Staff push and steer a camera cart from behind. You design the grip that joins two cast aluminium straps, one up each side of the cabinet.

Take the cart's upright middle axis and the floor as datum, y toward the rear. The straps end in faces that look rearward at x ±184.8, y 144.5, z 780. Each face is 16 mm wide and 31 mm high with 6 mm corner radii, and the grip must run on flush from it. The cabinet's cover reaches back to y 184, and gloved hands must fit between. Keep within y 330.

Design for 200 N at the middle in any direction. The grip is wiped with disinfectant daily. Volume is 60 a year.

The joint must be flush and permanent, so I keep the straps' own section, 16 × 31 mm with 6 mm edges, and weld the ends on. A solid rounded bar is bent to shape and painted after welding.

The curve is one R196 arc between two R90 ends, with its middle at y 295. That leaves 103 mm between grip and cover, room for a gloved hand. Each end has 2 mm of straight bar, so it meets the strap squarely.

The tightest bend stretches the outer face by 8 / 90 = 9%. That is too near the limit of 6061 in the hard T6 state, so the bar is bent as T4.

Taken as a straight beam between the straps, 200 N toward the cart gives 200 × 370 / 4 = 18,500 N mm. On a section of about 1,150 mm³, with its edges rounded, that is 16 MPa, low enough for metal softened by welding.

The part in build123d (millimetres):

```python
"""Handle bow. x and y run from the cart's middle axis; z 0 is the bar's mid-height, 780 above the floor."""

from math import asin, cos, degrees, radians
from types import SimpleNamespace as Sizes
from build123d import *

X = Vector(1, 0, 0)
Z = Vector(0, 0, 1)
CABINET = Sizes(apex=179, front_r=235, front_angle=42, flat=4, corner_r=50, foot=200, top=800, seam=42, wall=3)


def oblong(w, h, r=0, x=0, y=0):
    with BuildSketch() as sketch:
        with Locations((x, y)):
            if 2 * r == min(w, h):
                SlotOverall(max(w, h), min(w, h), rotation=90 * (h > w))
            elif r:
                RectangleRounded(w, h, r)
            else:
                Rectangle(w, h)
    return sketch.sketch


def course(start, heading, legs, inset=0):
    """Edges of a path that turns left: a number is a straight, (radius, angle) a bend. inset shifts it to the left."""
    way = X.rotate(Axis.Z, heading)
    here, edges = Vector(*start) + Z.cross(way) * inset, []
    for leg in legs:
        if isinstance(leg, tuple):
            centre = here + Z.cross(way) * (leg[0] - inset)
            edges.append(Edge.make_three_point_arc(*(centre + (here - centre).rotate(Axis.Z, leg[1] * k / 2) for k in range(3))))
            way = way.rotate(Axis.Z, leg[1])
        else:
            edges.append(Edge.make_line(here, here + way * leg))
        here = edges[-1] @ 1
    return edges


CORNER = [CABINET.flat, (CABINET.corner_r, 90 - CABINET.front_angle)]
CABINET_SIDE = course((0, -CABINET.apex), 0, [(CABINET.front_r, CABINET.front_angle), *CORNER])[-1] @ 1
BOW = Sizes(z=780, t=16, h=31, edge=6, apex=295, r=196, end_r=90, lead=2)
BOW.x = CABINET_SIDE.X + BOW.t / 2
BOW.angle = degrees(asin((BOW.x - BOW.end_r) / (BOW.r - BOW.end_r)))
BOW.y = BOW.apex - BOW.r + (BOW.r - BOW.end_r) * cos(radians(BOW.angle)) - BOW.lead
BOW_LEGS = [BOW.lead, (BOW.end_r, 90 - BOW.angle), (BOW.r, 2 * BOW.angle), (BOW.end_r, 90 - BOW.angle), BOW.lead]

with BuildPart() as bow:
    sweep(Plane.XZ.offset(-BOW.y) * oblong(BOW.t, BOW.h, BOW.edge, BOW.x), Wire(course((BOW.x, BOW.y), 90, BOW_LEGS)))

result = bow.part
```
